Lay out the top plate of the hand consoles, the same for both ends of the trolley. It closes a 2 mm steel shell from above, flush with its edge.

Datum: middle of the console's back; x sideways, y toward the operator, in mm. The shell's outer faces run from (±174, 1) to (±143, 89), with an inside radius of 8 at the front corners. The back plate's face is y 0.

The plate carries five 22 mm control heads: speed, start, stop, raise and lower. They need 22.3 mm holes, have 29.5 mm collars above and 29 mm rings below; the stop head is 36 across and stands 27 high, the start, raise and lower buttons 7. On one console a 2 mm guard, 27 high, stands upright on the plate along y 50, from x -147 to 147.

Operators wear gloves and hit the stop hard. Hosed down weekly. 200 plates a year.

The outline follows the shell's inside, so the real work is placing the controls. The plate is 2 mm S235, cut flat by laser, welded in flush and zinc plated with the shell; its rear edge meets the back plate.

The guard divides the plate. Behind it, in a row at y 24 to 30, stand speed (x 135), stop (72), raise (12) and lower (-120). Start sits alone in front at (115, 68). Its collar clears the guard by 2 mm and the shell by 4 mm, so one hole pattern serves both consoles.

Stop keeps at least 60 mm to its neighbours, centre to centre, so a gloved palm takes no other button along. But on the console with the guard the palm may not press it home: at 27 mm the guard stands 7 mm from the stop's rim and just as high, and catches the hand. The guard's designer is therefore asked to cut it down from 27 to 15 mm before that console is made, which is 12 mm below the stop's top and still 8 mm above the push buttons. The guard keeps its place and length, so the plate suits it as it is. Raise and lower are 132 mm apart, so they are hard to confuse by feel. Speed and start are closest, at 43 mm, which still leaves 13 mm between collars.

The part in FreeCAD (millimetres):

```python
"""Console top."""

import math
import FreeCAD as App
import Part
from FreeCAD import Vector

THIN = 2
CONSOLE_REAR = 175
CONSOLE_FRONT = 143
CONSOLE_L = 89
CONSOLE_R = 8
BUTTONS = [(135, 30), (115, 68), (72, 24), (12, 28), (-120, 28)]  # knob, start, stop, raise, lower

CONSOLE_PLAN = [(CONSOLE_REAR - 1, 0.8), (CONSOLE_FRONT, CONSOLE_L), (-CONSOLE_FRONT, CONSOLE_L), (1 - CONSOLE_REAR, 0.8)]


def make_console_floor():
    # The floor fits inside the folded wall, which is THIN thick
    (rear_x, rear_y), (front_x, front_y) = CONSOLE_PLAN[:2]
    slope = (rear_x - front_x) / (front_y - rear_y)
    inner_y = front_y - THIN
    inner_rear = rear_x - THIN * math.hypot(1, slope)
    inner_front = inner_rear - slope * (inner_y - rear_y)
    tongue = CONSOLE_REAR - 4

    right = [(tongue, 0), (tongue, rear_y), (inner_rear, rear_y), (inner_front, inner_y)]
    left = [(-x, y) for x, y in reversed(right)]
    points = [Vector(x, y, 0) for x, y in right + left]
    plan = Part.Face(Part.makePolygon(points + points[:1]))
    floor = plan.extrude(Vector(0, 0, THIN))

    corners = [
        e for e in floor.Edges
        if abs(e.CenterOfMass.z - THIN / 2) < 0.01 and abs(e.CenterOfMass.y - inner_y) < 0.01
    ]
    return floor.makeFillet(CONSOLE_R, corners)


top = make_console_floor()
for x, y in BUTTONS:
    top = top.cut(Part.makeCylinder(22.3 / 2, THIN + 2, Vector(x, y, -1)))

result = top
Part.show(result)
```
